Mud and grit reach the wheel axle of a small off-road carrier, where a rubber lip seal keeps them from a ball bearing. The seal must not run on the axle itself, which is costly to replace. Design the part that it runs on.

- Axle: 30 mm, ground to a sliding fit.
- Seal: 40 x 52 x 7 mm, already pressed into its housing. It lies 4 to 11 mm from the bearing's face.
- The part is pushed along the axle from outside, through the seal and up to the bearing.
- It fills the 14 mm between the bearing's inner ring and the next part on the axle, and passes on the clamping force of the axle nut.
- Speed: 78 rpm. Water up to 300 mm deep covers the seal.
- 600 a year.

Grit held under a seal's lip wears a groove, and rust roughens the track, so the part needs to be both hard and stainless. I turn it from stainless 420, which hardens, then harden it and grind it inside and out. The seal's track is plunge ground, so that no spiral marks pump water past the lip.

The bore is 30 mm and the track 40 mm, which leaves a 5 mm wall, and 3 mm at the tapered end face, to carry the nut's clamping force. The length is the 14 mm between the neighbours.

The end that enters the seal tapers from 40 to 37 mm over 3 mm, so it spreads the lip without cutting it or folding it back. The full diameter starts at 3 mm, ahead of the seal's place at 4 to 11 mm. A 0.5 mm chamfer in the bore at the same end helps it onto the axle.

The model, in CadQuery:

```python
"""Seal sleeve."""

import cadquery as cq

AXLE_D = 30
SLEEVE_D, SLEEVE_L, SLEEVE_LEAD = 40, 14, (37, 3)  # the seal's track, and its lead-in to DIN 3760


def turned(points):
    """Half section for a revolve about z, from (diameter, z)."""
    return cq.Workplane("XZ").polyline([(d / 2, z) for d, z in points]).close()


SLEEVE_OUTSIDE = [(SLEEVE_LEAD[0], 0), (SLEEVE_D, SLEEVE_LEAD[1]), (SLEEVE_D, SLEEVE_L)]
SLEEVE_INSIDE = [(AXLE_D, SLEEVE_L), (AXLE_D, 0.5), (AXLE_D + 1, 0)]

result = turned(SLEEVE_OUTSIDE + SLEEVE_INSIDE).revolve(360, (0, 0, 0), (0, 1, 0))
```
